Two parallel booms carry the suction cups of a press-loading robot out over the sheet. Distances run from the robot's flange face.
- Each boom hangs under a steel shelf, 15 mm thick, by two M8 bolts at 90 and 220 mm. The shelf ends at 250.
- The flange screws' heads reach out to 25 mm.
- A vacuum block with 8 mm feet stands on top, bolted with M8 at 290 and 510.
- Three 40 mm square cross bars hang underneath, each by one M8 bolt, at 600, 1,000 and 1,400.
- The undersides of the shelf and of the vacuum block's feet lie in one plane, 60 mm above the tops of the cross bars.
- In a hard start each boom bends with 330 N m at the outer shelf bolt.
- Keep it light: the robot swings it all day.
- 800 a year.

A 60 mm square tube with 5 mm walls fits the given height and needs only a saw and a drill jig. In 6063-T6 it weighs 4.3 kg. It runs from 40 to 1,500 mm, so it starts 15 mm clear of the flange screws' heads.

A bolt through both walls would squeeze the tube, so each clamps one wall only. That wall has a 9 mm hole. The wall opposite has a 22 mm hole, through which a flanged M8 nut and its socket can pass. Four bolts sit in the top wall and three in the bottom.

The weakest place is the access hole at 220 mm, where the section keeps about 13,700 mm³. There 330 N m gives 24 MPa, far below the alloy's yield.

CAD program (CadQuery, mm):

```python
"""Boom."""

import cadquery as cq

CLEAR = {8: 9}
BOOM, BOOM_WALL, BOOM_FROM, BOOM_TO = 60, 5, 40, 1500
BAR_X = (600, 1000, 1400)
BOOM_SCREWS = (90, 220)
EJECTOR, EJECTOR_SCREWS = 400, (-110, 110)


def wall_holes(tube, places, side, d, size, wall, access):
    """A bolt clamps one wall of a tube; its nut or head is reached through the other."""
    points = [(x, 0) for x in places]
    for face, diameter in ((side, d), (-side, access)):
        tube = (
            tube.copyWorkplane(cq.Workplane("XY", origin=(0, 0, face * size / 2)))
            .pushPoints(points)
            .circle(diameter / 2)
            .cutBlind(-face * (wall + 1))
        )
    return tube


TOP_BOLTS = [*BOOM_SCREWS, *(EJECTOR + x for x in EJECTOR_SCREWS)]

tube = (
    cq.Workplane("YZ", origin=(BOOM_FROM, 0, 0))
    .rect(BOOM, BOOM)
    .extrude(BOOM_TO - BOOM_FROM)
    .edges("|X")
    .fillet(2)
)
bore = (
    cq.Workplane("YZ", origin=(BOOM_FROM, 0, 0))
    .rect(BOOM - 2 * BOOM_WALL, BOOM - 2 * BOOM_WALL)
    .extrude(BOOM_TO - BOOM_FROM)
)
tube = tube.cut(bore)
tube = wall_holes(tube, TOP_BOLTS, 1, CLEAR[8], BOOM, BOOM_WALL, 22)
tube = wall_holes(tube, BAR_X, -1, CLEAR[8], BOOM, BOOM_WALL, 22)

result = tube
```
